At the end of a robot's forearm, a wrist joint has to be mounted on a tube. The datum is the joint's foot face, on the tube's axis. The foot is 82 mm wide, with a centring hole of 24.04 mm, 3 mm deep. Its four M4 screws stand at ±13 mm along the joint's axis and ±33.5 mm across it, and reach 9 mm past the face. A 4 mm dowel, 33.5 mm across, sets the angle. The tube's end is 49.4 mm in diameter and stops 10 mm short of the face. Two 5 mm pins, parallel to the joint's axis, go into the tube 12 mm from its end. The joint's peak torque is 28 N m, and the tube sees up to about 13 N m of twist. Three cables, up to 3 mm each, pass through the middle, and the foot must seal against paint mist.

Everything here is round about the tube's axis, so the part is turned from 6061 bar, then drilled, tapped and anodised.

A disc 82 mm across and 10 mm thick matches the foot's width and gives it a flat face to seal on. Its four M4 threads go right through. At 28 N m over their 67 mm spacing, each loaded pair sees about 420 N.

A 24 mm spigot, 2.5 mm high, centres the joint. The dowel only sets the angle, and friction under the screws carries the torque. A 16 mm bore lets the cables through.

Behind the disc is a socket, 49.5 mm in diameter and 22 mm deep, which leaves 0.05 mm all round for adhesive. Its neck is 62 mm outside. That gives the pins 6.25 mm of wall to sit in, and still clears the M4 threads, whose inner edges lie at a radius of 34 mm.

The part in build123d (millimetres):

```python
"""Forearm flange. z = 0 is the face that carries the joint's foot, x runs along the joint's axis, and the socket lies below."""

from types import SimpleNamespace as Sizes
from build123d import *

LEAD_IN = 0.5
FOREARM = 240
FLANGE_T = 10
SPIGOT_D = 24
FOOT_PITCH = 26
FOOT_DOWEL = (4, 10, 6)
TUBE_PIN = (5, 10)
SOCKET_L = 22
SOCKET_UNDER = 0.5
TUBE_PIN_IN = 12


def joint_sizes(**given):
    """One size of joint, measured in the joint's own frame and not the flange's."""
    s = Sizes(**given)
    s.input = s.face + 1 - s.length
    s.stack_z = s.input - 3.5
    s.plate = s.rear - 7
    s.foot = s.r + 1
    return s


SIZE_14 = joint_sizes(size=14, r=41, od=74, ft=7, pcd=64, n=8, m=3, body=54, depth=26, face=19, length=52.5, bore=14, shaft=18, out=45, out_pcd=34, out_n=8, out_m=3, in_d=27, in_pcd=20.5,
                      motor=50, stack=8, ends=4, gap=35, rotor=26, rim=1.6, rear=-52, bearing=(25, 37), brake=52, mid=32, off=33.5, foot_m=4, foot_l=60, rotor_l=45,
                      torque=7.8, peak=28, motor_torque=0.25, brake_torque=0.3, grams=(483, 142, 74, 40, 43, 33, 90))
SIZE_20 = joint_sizes(size=20, r=51, od=95, ft=8, pcd=84, n=12, m=3, body=74, depth=25.5, face=19, length=51.5, bore=21, shaft=26, out=62, out_pcd=46, out_n=8, out_m=4, in_d=34, in_pcd=27.5,
                      motor=70, stack=10, ends=5, gap=51, rotor=40, rim=2, rear=-56, bearing=(35, 47), brake=70, mid=32, off=43.5, foot_m=5, foot_l=70, rotor_l=50,
                      torque=40, peak=82, motor_torque=0.75, brake_torque=1, grams=(938, 276, 120, 89, 103, 72, 190))
FORE_ROOT = Sizes(joint=SIZE_20, next=SIZE_14, r=46, axis=51, half=31, reach=72, socket=48, tube=50, length=FOREARM)
CUT = Mode.SUBTRACT
ORIGIN = [(0, 0)]


def corners(wide, high, at=(0, 0)):
    return [(at[0] + i * wide / 2, at[1] + k * high / 2) for i in (-1, 1) for k in (-1, 1)]


def span(size, mid=0):
    return mid - size / 2, mid + size / 2


def boss(d, z, at=ORIGIN, on=Plane.XY, mode=Mode.ADD):
    with BuildSketch(on.offset(z[0])) as outline:
        with Locations(*at):
            Circle(d / 2)
    extrude(outline.sketch, z[1] - z[0], dir=on.z_dir, mode=mode)


def bore(d, z, at=ORIGIN, on=Plane.XY):
    boss(d, z, at, on, CUT)


def turned(*points, on=Plane.XY, mode=Mode.ADD):
    """Revolves the section (diameter, z) about z. A third number chamfers that corner."""
    section = []
    for k, (d, z, *cut) in enumerate(points):
        here = Vector(d / 2, z)
        others = [Vector(p[0] / 2, p[1]) for p in (points[k - 1], points[(k + 1) % len(points)])]
        section += [here + (other - here).normalized() * cut[0] for other in others] if cut else [here]
    with BuildSketch(Plane(on.origin, on.x_dir, -on.y_dir)) as outline:
        Polygon(*section, align=None)
    revolve(outline.sketch, Axis(on.origin, on.z_dir), mode=mode)


END = Plane.YZ


def foot_holes(s):
    """The four screws under a joint's housing, as seen on the flange that carries it."""
    return corners(FOOT_PITCH, 2 * s.off)


def foot_seat(s, z):
    """Threads and dowel for the housing that stands on the face z[1]."""
    bore(s.foot_m, z, foot_holes(s))
    bore(FOOT_DOWEL[0] - 0.02, (z[1] - FOOT_DOWEL[2], z[1]), [(0, s.off)])


link = FORE_ROOT

s, low, socket = link.next, -FLANGE_T - SOCKET_L, link.tube - SOCKET_UNDER
with BuildPart() as flange:
    turned((16, 2.5, LEAD_IN), (SPIGOT_D, 2.5, LEAD_IN), (SPIGOT_D, 0), (2 * s.r, 0, LEAD_IN), (2 * s.r, -FLANGE_T, LEAD_IN), (link.tube + 12, -FLANGE_T), (link.tube + 12, low, LEAD_IN), (socket, low, LEAD_IN), (socket, -FLANGE_T), (16, -FLANGE_T))
    foot_seat(s, (-FLANGE_T, 0))
    bore(TUBE_PIN[0] - 0.02, span(link.tube + 14), [(0, -FLANGE_T - TUBE_PIN_IN)], END)

result = flange.part
```
